Behind a robot's foot, half of its round guard comes off so that a worn end-stop can be lifted out. This part is the roof of that removable half.

- Axes: origin on the column's centre line, y toward the removable side, z = 0 on the guard's top edge.
- The removable half is a rolled steel shell, 670 mm outside diameter with a 3 mm wall. The part is joined to it permanently.
- The column's neck, 476 mm in diameter, stays in place while the half is pulled off along y.
- The fixed half's lid ends at y = −0.5. Under it, two 5 mm steel tabs reach across to y = 25, centred at x = ±316 and 26 mm wide. They may be tapped.
- The turning column passes at least 15 mm above the guard's edge.
- It keeps out paper dust and carries no load. 60 are made a year.

The neck cannot be removed, so the roof has to be an open half ring that slides off sideways. Its inner radius is 248 mm, which clears the neck by 10 mm. Its straight edges begin at y = 0.5 and leave a 1 mm seam to the fixed lid.

Left open, that 10 mm gap would let paper dust in at the neck. A half ring of 3 mm felt, 236 mm in inner and 270 mm in outer radius, is therefore glued on top after painting. It overlaps the neck by 2 mm, because the neck is an unmachined casting and can stand a millimetre off its true place, and it still gives way when the half is pulled off. Its ends reach y = 0, where they meet the fixed lid's felt over the seam. I ask that lid's designer for the same half ring, since the gap there is as wide. The felt's top lies 6 mm above the guard's edge. Where its free edge turns up against the neck, it rises by about 8 mm more at most, which is still under the column.

Outside it reaches radius 339, 4 mm past the shell, as a ledge for the weld. I use 3 mm S235 to match the shell.

Two 5.5 mm holes at x = ±316, y = 13 take M5 screws into the tabs. They hold the free ends of the ring level with the fixed lid, and they can be undone from above without reaching inside, once the column is turned clear of them: where it stands over a screw, as little as 7 mm is left above the head, too little for a key.

The part is laser-cut flat, the edges of its outline are broken 0.4 mm on both faces, and it is painted together with its shell.

CAD program (FreeCAD, mm):

```python
"""Cover lid."""

import FreeCAD as App
import Part
from FreeCAD import Vector

CLEARANCE = {3: 3.4, 4: 4.5, 5: 5.5, 6: 6.6, 8: 9, 10: 11, 12: 13.5, 16: 17.5, 24: 25}
EDGE_BREAK = 0.4  # on cut edges that a hand meets
BASE_D = 830
GUARD_D, GUARD_T, GUARD_LIP = 670, 3, 4
GUARD_GAP = 1
STRAP_SCREW = (316, 13)
SKIRT_D = 476  # a half ring of felt, glued on after painting, closes the gap to it

FAR_HALF = Part.makeBox(BASE_D, BASE_D - GUARD_GAP / 2, GUARD_T, Vector(-BASE_D / 2, GUARD_GAP / 2, 0))
ring = Part.makeCylinder(GUARD_D / 2 + GUARD_LIP, GUARD_T).cut(Part.makeCylinder((SKIRT_D + 20) / 2, GUARD_T))
plate = ring.common(FAR_HALF)

# The outer edges of the top and bottom faces
rims = [e for e in plate.Edges if e.BoundBox.ZLength < EDGE_BREAK]
plate = plate.makeChamfer(EDGE_BREAK, rims)

for x in (-STRAP_SCREW[0], STRAP_SCREW[0]):
    plate = plate.cut(Part.makeCylinder(CLEARANCE[5] / 2, GUARD_T + 2, Vector(x, STRAP_SCREW[1], -1)))

result = plate
Part.show(result)
```
